We're closing in a chain drive that runs over open apples, and this is the wall round its edge.

Two flat plates, 32 mm apart, form the sides of the case. Both have the same outline: half circles of 49 radius on centres 273.3 apart, joined by straight lines. The wall has to end flush with that outline, and is welded to one of the plates; the other just rests against it, so that the case can be opened. Inside, chain and sprocket reach up to 43.6 from one of the centres and must not be touched.

It carries nothing, but it has to keep oil in and fingers out, so there can be no open joint. Oil inside, dust outside. The shop has no deep-drawing tools. Needed: 30 a year.

With no drawing tools the wall has to be a bent strip. I cut it from 2 mm S235, 32 wide and about 847 long: two straights of 273.3 and a full circle at the sheet's middle radius of 48. It is rolled to two half rounds.

At 2 mm the inside radius is 47, which leaves 3.4 to the chain. The sheet is still thick enough to weld to the plate without burning through.

The two ends meet in the middle of one straight side, with a gap of 1 mm that is then welded shut. There the strip is flat and the ends line up by themselves; in a curve they would spring apart, as the last bit of a strip doesn't take the bend. Its edges are cut straight, so the loose plate closes on it all round and keeps fingers out. Metal on metal alone wouldn't hold oil, though: it creeps out between bare edges, and the apples lie below. So before the case is bolted shut, the free edge gets a 2 mm bead of food-grade silicone sealant all round. It has to be a neutral-curing one, as the kind that smells of vinegar corrodes the steel. Even if the whole bead, 3.1 mm² in section, is squeezed inward, it makes a fillet of 2.5, and the chain is 3.4 away. Each time the case has been opened, the old bead is scraped off and a new one laid.

The model, in FreeCAD:

```python
"""Case band."""

import math
import FreeCAD as App
import Part
from FreeCAD import Vector

CHAIN_PITCH = 9.525
BRUSH_DRIVE = (15, 26, 78)  # teeth on the small sprocket, teeth on the large one, links in the chain
CHAIN_RUNS = BRUSH_DRIVE[2] - (BRUSH_DRIVE[0] + BRUSH_DRIVE[1]) / 2
BRUSH_SPAN = CHAIN_PITCH / 4 * (CHAIN_RUNS + math.sqrt(CHAIN_RUNS ** 2 - 2 * ((BRUSH_DRIVE[1] - BRUSH_DRIVE[0]) / math.pi) ** 2))
CASE_R = 49
CASE_DEEP = 32
SKIN = 2


def slot(r):
    a, b = Vector(0, -r, 0), Vector(BRUSH_SPAN, -r, 0)
    c, d = Vector(BRUSH_SPAN, r, 0), Vector(0, r, 0)
    return Part.Face(Part.Wire([
        Part.LineSegment(a, b).toShape(),
        Part.Arc(b, Vector(BRUSH_SPAN + r, 0, 0), c).toShape(),
        Part.LineSegment(c, d).toShape(),
        Part.Arc(d, Vector(-r, 0, 0), a).toShape(),
    ]))


profile = slot(CASE_R).cut(slot(CASE_R - SKIN))
profile = profile.cut(Part.makePlane(1, CASE_R, Vector(BRUSH_SPAN / 2 - 0.5, 0, 0)))  # the band's ends
part = profile.Faces[0].extrude(Vector(0, 0, CASE_DEEP))  # the free edge gets a bead of silicone sealant whenever the case is closed

result = part
Part.show(result)
```
